The fan of a 70 mm wide cabinet drive wears out, and it is to come off together with the roof. In mm: x from the middle, y from the wall, d down from the top.

- Fan 60 × 60 × 20, middle at y 42.5, outlet at d 7: flange 3.5 thick, 4.3 holes 50 apart, hub 26. It blows 25 m³/h upward.
- Its 2.5 thick lead runs forward over the upper link capacitor, a live can with its crest at y 92, d 6.5, to a hanging loop behind the control board, whose rear face is at y 130.4 and upper edge at d 5.
- Housing: side walls 64.7 apart with windows 3 × 8 at y 130, d 8.5; pry notches at y 18; floor of the front panel's bay, rear face at y 139.
- Back plate: ribs 1.4 wide at x ±15.5, ending at d 10.5.
- Lifts straight up past 8 mm screw heads at x ±25, which reach y 10.1, and past the back plate's side ear at x 33.2 to 35, which reaches y 22.
- The front panel's catch, 14 wide, hooks up behind the front edge at y 158.4. The panel's two pads, at x ±18 and y 153 to 154.4, reach up to d 6.2 and are held down by this cover.
- Opened with a small screwdriver; no hole passes a 12.5 ball.
- 50,000 a year.

Since the fan has to be changed on site, it hangs from this cover, and the cover snaps on without screws. Moulded PC-ABS V0 is tough enough for the snap arms.

Four hollow pins of 4.1 mm place the fan in its 4.3 mm holes, and two clips catch 0.7 mm under its flange. A collar closes the gap of about 4.6 mm between fan and roof, so warm air leaves instead of turning back. The grille's slots, 4.5 mm wide in two rings and smaller in a dish over the hub, open about 1,300 mm². The air leaves at 0.0069 m³/s / 0.0013 m² = 5.3 m/s.

Each front latch arm is 1.4 mm thick and bends 0.6 mm at 12 mm from its root: 1.5 × 1.4 × 0.6 / 12² = 0.9% strain. The rear clips have sloping noses that let go when a blade lifts the roof. The rear corners are cut away to pass the wall screws. A hanger, a duct and a clip hold the fan's lead.

The model, in build123d:

```python
"""Top cover. The wall is y = 0 and the front lies at negative y; z points up, and d = 0 is at z = 179."""

import math
from build123d import *

WIDTH = 70
DEPTH = 161
HALF = WIDTH / 2
TOP = 179
WALL, RIB = 2, 1.4
DRAFT, LONG_DRAFT = 1, 0.5
SHUT_OFF = 3  # lean of the edges at which the halves of a mould shut on each other
PLAY, CLEARANCE = 0.2, 0.5  # between faces that fit, and between those that only pass
BARB, COVER_BARB = 0.6, 0.8  # how far the front latch arms hold in their windows, and how far the clips' noses stand out
LAND, RAMP = 0.6, 3  # flat and lead-in of a barb
ROOT, CORNER = 0.5, 1  # radii at the foot of a rib and between two walls
REAR_WALL = 1.5  # the side walls at their rear edge; they thicken with the draft
BAY_Y = -141  # floor of the panel bay
ROOM_Y = BAY_Y + WALL
CHEEK_Z = 82
PRY_Y = -18
PRY_SIZE = (6, 2.5)
WINDOW_Y = -130
WINDOW_SIZE = (3, 8)
TOP_WINDOW_Z = 170.5
PLATE_Y = -7
EAR_Y = -22
EAR_WALL = 1.8
GUIDE_HEIGHT, CLIP_RIB_X = 4, 15.5  # the back plate's ribs that the rear clips hook under: how far they stand forward, and their x
EAVE_X, EAVE_Y = 20, -11.2  # the roof's rear corners stay on the back plate, so that the top cover lifts past the wall screws
ROOF_Z = TOP - WALL  # a level that lies within the falling roof from end to end
BROW_CORNER_Y, BROW_WALL = -159.5, 1.8
BROW_BACK_Y, KEEPER_X, KEEPER_Y = BROW_WALL - DEPTH, 5, -158.4  # the ribs that the panel's catch hooks behind
BROW_Z, BROW_ARCH, BROW_EDGE = 173.7, 2.3, 0.8
NOTCH_WIDTH, NOTCH_Z = 6, 175.4
GRILLE_RINGS, GRILLE_SPOKES = ((17.5, 22), (24, 28.5)), 8
DISH_RADII, DISH_DEPTH, DISH_WALL, DISH_SLOTS, DISH_SLOT = (9.5, 14.5), 4.5, 1.6, 20, (4, 1.9)
ROOF_HOLES, ROOF_HOLE = [(-12, -124.5), (12, -124.5)], 2.5
ROOF_SLOT_AT, ROOF_SLOT, LEAD_WINDOW_AT, LEAD_WINDOW = (-27.5, -114), (5, 4), (4, -110.5), (1.5, 5)
LEAD, LEAD_Z, LEAD_GRIP, LEAD_LIP = 2.5, 174.7, 2.3, 0.7  # the fan's sleeved lead under the roof, the width of the clip that grips it, and the reach of that clip's lip
LEAD_X = LEAD_WINDOW_AT[0] + (LEAD_WINDOW[0] - LEAD_GRIP) / 2
HANGER_Y, HANGER_LENGTH, HANGER_SEAT, HANGER_MOUTH = -85, 3, 2.6, 2.1  # keeps the lead up in its duct; the jaws strip from the mould
FENCE_Y, FENCE_RADIUS, FENCE_ANGLE, FENCE_Z = -122, 7, 120, 167  # turns the lead down, away from the control board's edge
LATCH_ARM, LATCH_ROOT, LATCH_LAND = 12, 8, 1
CLIP_LEAN, CLIP_WIDTH, CLIP_OFFSET, CLIP_RELEASE = 0.15, 5, 26, 35
ROOF_RIB, STOP_HEIGHT = 1.2, 2.5
PRY_BEVEL = (2, 1.1)  # under the roof's edge at each pry notch: width, height
JOIST_X, JOIST_YS, JOIST_HEIGHT, JOIST_SPAN, JOIST_ENDS = 20, (-82, -102), 1.6, 48, (-128, -77)  # ribs under the roof
LUG_X = 18
PIVOT_Y = -153
FAN_Y = -42.5
FAN_Z = 152
FAN_SIZE = 60
FAN_HEIGHT = 20
FAN_FLANGE = 3.5
FAN_PITCH = 50
FAN_HOLE = 4.3
FAN_TOP, FAN_AXIS = FAN_Z + FAN_HEIGHT, Axis((0, FAN_Y, 0), (0, 0, 1))
CLIP_Z = FAN_TOP - FAN_FLANGE
FAN_CLIP, REAR_CLIP = ((FAN_SIZE + PLAY) / 2, FAN_Y - CLIP_OFFSET, CLIP_WIDTH), (CLIP_RIB_X + (RIB + PLAY) / 2, -9.6, GUIDE_HEIGHT)  # x, y, width
CUT, KEEP = Mode.SUBTRACT, Mode.INTERSECT
SIDES = (-1, 1)


def front(y):
    """The plane at y that looks forward; its coordinates are x and z."""
    return Plane.XZ.offset(-y)


def side(x):
    """The plane at x that looks to the right; its coordinates are y and z."""
    return Plane.YZ.offset(x)


def level(z):
    """The plane at z that looks up; its coordinates are x and y."""
    return Plane.XY.offset(z)


def roof(depth=0):
    """The plane of the roof, or one at a depth under it: it falls toward the front by the housing's draft."""
    return level(TOP).rotated((LONG_DRAFT, 0, 0)).offset(-depth)


def span(middle, size):
    return middle - size / 2, middle + size / 2


def flip(hand, pair):
    return hand * pair[0], hand * pair[1]


def lean(length, angle=LONG_DRAFT):
    return length * math.tan(math.radians(angle))


def inside(y):
    """Half the width between the housing's side walls."""
    return HALF - REAR_WALL - lean(-y)


def patch(plane, us, vs, radius=0):
    """Sketch of a rectangle between two pairs of limits."""
    with BuildSketch(plane) as sketch:
        with Locations((sum(us) / 2, sum(vs) / 2)):
            Rectangle(abs(us[1] - us[0]), abs(vs[1] - vs[0]))
        if radius:
            fillet(sketch.vertices(), radius)
    return sketch.sketch


def figure(plane, *corners):
    """Sketch of a polygon."""
    with BuildSketch(plane) as sketch:
        Polygon(*corners, align=None)
    return sketch.sketch


def discs(plane, diameter, places=((0, 0),)):
    """Sketch of like circles."""
    with BuildSketch(plane) as sketch:
        with Locations(*places):
            Circle(diameter / 2)
    return sketch.sketch


def arched(plane, crown, *corners):
    """Sketch of a symmetric outline: the corners of its right half, and an arc from the last one through the crown."""
    left = [(-u, v) for u, v in corners]
    with BuildSketch(plane) as sketch:
        with BuildLine():
            Polyline(*left[::-1], *corners)
            ThreePointArc(corners[-1], (0, crown), left[-1])
        make_face()
    return sketch.sketch


def drafted(sketch, amount, angle, mode=Mode.ADD):
    """Extrudes a sketch with draft; at a positive angle it narrows as it goes."""
    solids = []
    for face in sketch.faces():
        way = face.normal_at() * math.copysign(1, amount)
        with BuildPart() as prism:
            extrude(face, abs(amount), dir=way)
            draft([wall for wall in prism.faces() if abs(wall.normal_at().dot(way)) < 0.5], Plane(face.center(), z_dir=way), angle)
        solids.append(prism.part)
    add(solids, mode=mode)


def creases(shape, way):
    """The edges at which two faces meet at an angle: outside (1) or inside (-1) corners."""
    met, found = {}, ShapeList()
    for face in shape.faces():
        for edge in face.edges():
            normal = face.normal_at(edge @ 0.5)
            if way * normal.cross(met.setdefault(edge, normal)).dot(edge % 0.5) > 0.5:
                found.append(edge)
    return found


def hollows(shape):
    return creases(shape, -1)


def lying(edges, plane):
    """Those of the edges that lie in a plane."""
    return ShapeList(edge for edge in edges if all(plane.contains(edge @ t, 0.01) for t in (0, 0.5, 1)))


def brow_wall(foot):
    """The bowed wall across the front of the roof; both its faces lean back."""
    back_y = BROW_CORNER_Y + BROW_WALL
    with BuildPart() as brow:
        with BuildSketch(level(foot)):
            with BuildLine():
                ThreePointArc((-HALF, BROW_CORNER_Y), (0, -DEPTH), (HALF, BROW_CORNER_Y))
                Line((HALF, BROW_CORNER_Y), (HALF, back_y))
                ThreePointArc((HALF, back_y), (0, BROW_BACK_Y), (-HALF, back_y))
                Line((-HALF, back_y), (-HALF, BROW_CORNER_Y))
            make_face()
        extrude(amount=TOP - foot)
        draft(brow.faces().filter_by(Axis.X), level(foot), LONG_DRAFT)
        for face, angle in ((0, LONG_DRAFT), (1, -LONG_DRAFT)):
            draft(brow.faces().filter_by(GeomType.PLANE, reverse=True).sort_by(Axis.Y)[face], level(foot), angle)
        fillet(brow.edges().group_by(Axis.Z)[-1].sort_by(SortBy.LENGTH)[-2:], BROW_EDGE)
    return brow.part


def brow_arch():
    """All that lies under the brow's arch and in its release notch."""
    with BuildPart() as form:
        extrude(arched(front(BAY_Y), BROW_Z, (HALF, CHEEK_Z), (HALF, BROW_Z - BROW_ARCH)), DEPTH)
        extrude(patch(front(BAY_Y), span(0, NOTCH_WIDTH), (CHEEK_Z, NOTCH_Z), ROOT), DEPTH)
    return form.part


def dish(wall):
    """The cone in the middle of the grille, grown by a wall."""
    floor, rim = DISH_RADII
    slope = math.atan2(DISH_DEPTH, rim - floor)
    with BuildPart() as cone:
        revolve(figure(front(FAN_Y), (0, 0), (0, -DISH_DEPTH - wall), (floor + wall * math.tan(slope / 2), -DISH_DEPTH - wall), (rim + wall / math.sin(slope), 0)), FAN_AXIS)
    return roof() * cone.part


rear_y, ceiling = PLATE_Y - PLAY, roof(WALL)
ear_half, ear_y, front_half = HALF - EAR_WALL - CLEARANCE, EAR_Y - 1, inside(ROOM_Y) - PLAY / 2
rear = [(EAVE_X - PLAY, rear_y), (EAVE_X - PLAY, EAVE_Y - PLAY), (ear_half, EAVE_Y - PLAY), (ear_half, ear_y), (inside(ear_y - RAMP) - PLAY / 2, ear_y - RAMP)]
brow_foot, bore = BROW_Z - BROW_ARCH - PLAY, GRILLE_RINGS[1][1] + PLAY
with BuildPart() as cover:
    # Brow and roof; its rear corners pass the wall screws and the side ear
    add(brow_wall(brow_foot))
    extrude(arched(ceiling, BROW_BACK_Y - ROOT, *rear, (front_half, ROOM_Y), (front_half, BROW_CORNER_Y + BROW_WALL - CORNER)), WALL)
    fillet(hollows(cover).filter_by_position(Axis.X, -PLAY, PLAY), ROOT)
    # Ribs behind the brow hold the panel's catch and bear on its pads
    for hand in SIDES:
        for x, y in ((KEEPER_X, KEEPER_Y), (LUG_X, PIVOT_Y)):
            drafted(patch(level(ROOF_Z), span(hand * x, ROOF_RIB), (BROW_BACK_Y - ROOT, y)), brow_foot - ROOF_Z, LONG_DRAFT)
    add(brow_arch(), mode=CUT)
    # A collar seats the fan and leads its air to the grille; joists stiffen the roof, and a duct takes the fan's lead through them
    with BuildSketch(ceiling, mode=Mode.PRIVATE) as joists:
        add([patch(Plane.XY, span(hand * JOIST_X, ROOF_RIB), JOIST_ENDS) for hand in SIDES])
        add([patch(Plane.XY, span(0, JOIST_SPAN), span(y, ROOF_RIB)) for y in JOIST_YS])
        add(patch(Plane.XY, span(LEAD_X, LEAD + PLAY + 2 * ROOF_RIB), JOIST_YS))
        add(patch(Plane.XY, span(LEAD_X, LEAD + PLAY), JOIST_ENDS), mode=CUT)
    drafted(joists.sketch, -JOIST_HEIGHT, DRAFT)
    ease = lean(ROOF_Z - FAN_TOP, DRAFT)
    revolve(figure(front(FAN_Y), (bore, ROOF_Z), (bore + ease, FAN_TOP), (bore + ROOF_RIB - ease, FAN_TOP), (bore + ROOF_RIB, ROOF_Z)), FAN_AXIS)
    roots = lying(hollows(cover), ceiling).filter_by_position(Axis.Y, ROOM_Y, 0)
    fillet([edge for edge in roots if edge.distance_to((0, FAN_Y, ROOF_Z)) > bore + PLAY], ROOT)
    # Rib that places the cover behind the bay's floor
    drafted(patch(ceiling, span(0, JOIST_SPAN), span(ROOM_Y + (PLAY + ROOF_RIB) / 2, ROOF_RIB)), -STOP_HEIGHT, DRAFT)
    fillet(lying(hollows(cover), ceiling).filter_by(Axis.X).sort_by(Axis.Y)[-1], ROOT)
    # Holes and slot of the roof
    extrude(discs(level(TOP), ROOF_HOLE, ROOF_HOLES), -2 * WALL, mode=CUT)
    drafted(patch(ceiling, *map(span, ROOF_SLOT_AT, ROOF_SLOT), ROOT), WALL, -DRAFT, mode=CUT)
    # Bevels for a blade in the pry notches
    for hand in SIDES:
        (width, height), z = PRY_BEVEL, ROOF_Z - lean(-PRY_Y) - PLAY
        extrude(figure(front(PRY_Y), (hand * (ear_half - width), z), (hand * ear_half, z), (hand * ear_half, z + PLAY + height)), PRY_SIZE[0] / 2, both=True, mode=CUT)
    # Grille: two rings of slots round a slotted dish
    with BuildSketch(level(TOP)):
        with Locations((0, FAN_Y)):
            for inner, outer in GRILLE_RINGS[::-1]:
                Circle(outer)
                Circle(inner, mode=CUT)
            with PolarLocations(FAN_SIZE / 3, GRILLE_SPOKES):
                Rectangle(FAN_SIZE / 3, WALL, mode=CUT)
        fillet(vertices(), ROOT)
    extrude(amount=-2 * WALL, mode=CUT)
    add(dish(DISH_WALL))
    add(dish(0), mode=CUT)
    with BuildSketch(level(TOP), mode=Mode.PRIVATE) as slots:
        with Locations((0, FAN_Y)):
            with PolarLocations(sum(DISH_RADII) / 2, DISH_SLOTS):
                Rectangle(*DISH_SLOT)
    drafted(slots.sketch, FAN_TOP - TOP, DRAFT, mode=CUT)
    for hand in SIDES:
        # Latch arm for the housing's window
        outer, barb_x = inside(WINDOW_Y) - PLAY / 2, inside(WINDOW_Y) + BARB
        low, high = span(TOP_WINDOW_Z, WINDOW_SIZE[1] - 2 * PLAY)
        tip_y, root_y = WINDOW_Y - WINDOW_SIZE[0] / 2, WINDOW_Y + LATCH_ARM
        drafted(patch(level(ROOF_Z), flip(hand, (outer - RIB, outer)), (tip_y, root_y + LATCH_ROOT)), low - ROOF_Z, LONG_DRAFT)
        with BuildSketch(side(hand * outer)) as gap:
            Polygon((tip_y - WALL, high), (root_y, high), *[tuple(ceiling.from_local_coords((0, y)))[1:] for y in (root_y, tip_y - WALL)], align=None)
            fillet(gap.vertices().sort_by(Axis.X)[-2:], ROOT)
        extrude(amount=-hand * WALL, mode=CUT)
        barb = [(outer - ROOT, high), (barb_x, high), (barb_x, high - LATCH_LAND), (outer - ROOT, low + LATCH_LAND)]
        extrude(figure(front(WINDOW_Y), *[(hand * x, z) for x, z in barb]), WINDOW_SIZE[0] / 2 - PLAY, both=True)
        # One clip hooks under the fan's flange, below its moulding window; that under the back plate's rib lets go to a blade in the pry notch
        z = CLIP_Z - PLAY
        for (x, y, width), nose, taper in ((REAR_CLIP, z - lean(COVER_BARB, CLIP_RELEASE), 0), (FAN_CLIP, z, SHUT_OFF)):
            clip = [(CLIP_LEAN, ROOF_Z), (0, z), (-COVER_BARB, nose), (-COVER_BARB, nose - LAND), (LAND, nose - RAMP), (RIB, nose - RAMP), (RIB + CLIP_LEAN, ROOF_Z)]
            with BuildPart():
                extrude(figure(front(y), *[(hand * (x + out), height) for out, height in clip]), width / 2, both=True)
                if taper:
                    drafted(patch(level(ROOF_Z), span(0, WIDTH), span(y, width)), -FAN_HEIGHT, taper, mode=KEEP)
        fan_x, fan_y, _ = FAN_CLIP
        window = [(-WALL, z), (0, z), (CLIP_LEAN, ROOF_Z), (CLIP_LEAN, TOP), (-WALL, TOP)]
        extrude(figure(front(fan_y), *[(hand * (fan_x + out), height) for out, height in window]), CLIP_WIDTH / 2, both=True, mode=CUT)
    # Hollow pins that place the fan
    pins = [(x, y) for x in span(0, FAN_PITCH) for y in span(FAN_Y, FAN_PITCH)]
    drafted(discs(level(ROOF_Z), FAN_HOLE - PLAY, pins), CLIP_Z - ROOF_Z, LONG_DRAFT)
    fillet([edge for edge in lying(hollows(cover), ceiling) if min(edge.distance_to((*at, ROOF_Z)) for at in pins) < FAN_HOLE / 2], ROOT)
    fillet([edge for edge in lying(hollows(cover), ceiling) if abs(edge.center().Y - REAR_CLIP[1]) < PLAY], ROOT)
    for x, y in pins:
        drafted(discs(level(ROOF_Z - lean(-y) - ROOT), WALL, [(x, y)]), CLIP_Z - ROOF_Z, -LONG_DRAFT, mode=CUT)
    # The fan's lead clicks in between a rib and a hook, below its moulding window
    (lip_x, hook_x), ys = map(span, LEAD_WINDOW_AT, LEAD_WINDOW)
    seat_z, rib_x, tip_x = LEAD_Z - LEAD / 2, hook_x - LEAD_GRIP, hook_x - LEAD_LIP
    for xs in ((hook_x, hook_x + ROOF_RIB), (rib_x - ROOF_RIB, rib_x)):
        drafted(patch(level(ROOF_Z), xs, ys), seat_z - ROOF_RIB - ROOF_Z, LONG_DRAFT)
    extrude(figure(front(LEAD_WINDOW_AT[1]), (tip_x, seat_z), (tip_x, seat_z - LAND), (hook_x + ROOT, seat_z - ROOF_RIB), (hook_x + ROOT, seat_z)),
            LEAD_WINDOW[1] / 2 - PLAY, both=True)
    drafted(patch(level(seat_z), (lip_x, hook_x + PLAY / 2), ys), TOP - seat_z, -LONG_DRAFT, mode=CUT)
    # A hanger with a round seat and a flared mouth carries it just behind the crest of the upper link capacitor, so that it passes clear over the can
    jaw_z, across = seat_z - LAND, front(HANGER_Y)
    with BuildPart():
        drafted(patch(level(ROOF_Z), span(LEAD_X, LEAD_GRIP + 2 * ROOF_RIB), span(HANGER_Y, HANGER_LENGTH)), jaw_z - ROOF_Z, LONG_DRAFT)
        extrude(discs(across, HANGER_SEAT, [(LEAD_X, LEAD_Z)]), HANGER_LENGTH, both=True, mode=CUT)
        jaw = [(LEAD / 2 + PLAY, jaw_z), (HANGER_MOUTH / 2, seat_z + PLAY), (HANGER_MOUTH / 2, LEAD_Z)]
        extrude(figure(across, *[(LEAD_X + hand * x, z) for hand in SIDES for x, z in jaw[::hand]]), HANGER_LENGTH, both=True, mode=CUT)
    # A curved fence turns its loop down behind the control board as the cover shuts
    with BuildPart() as fence:
        with BuildSketch(level(ROOF_Z), mode=Mode.PRIVATE) as plan:
            with BuildLine() as bend:
                CenterArc((LEAD_X, FENCE_Y + FENCE_RADIUS), FENCE_RADIUS + ROOF_RIB / 2, 270 - FENCE_ANGLE / 2, FENCE_ANGLE)
            SlotArc(bend.wire(), ROOF_RIB)
        drafted(plan.sketch, FENCE_Z - ROOF_Z, LONG_DRAFT)
        fillet(lying(fence.edges(), level(FENCE_Z)), 2 * PLAY)
    fillet([edge for edge in lying(hollows(cover), ceiling) if edge.distance_to(fence.part) < PLAY], ROOT)

result = cover.part
```
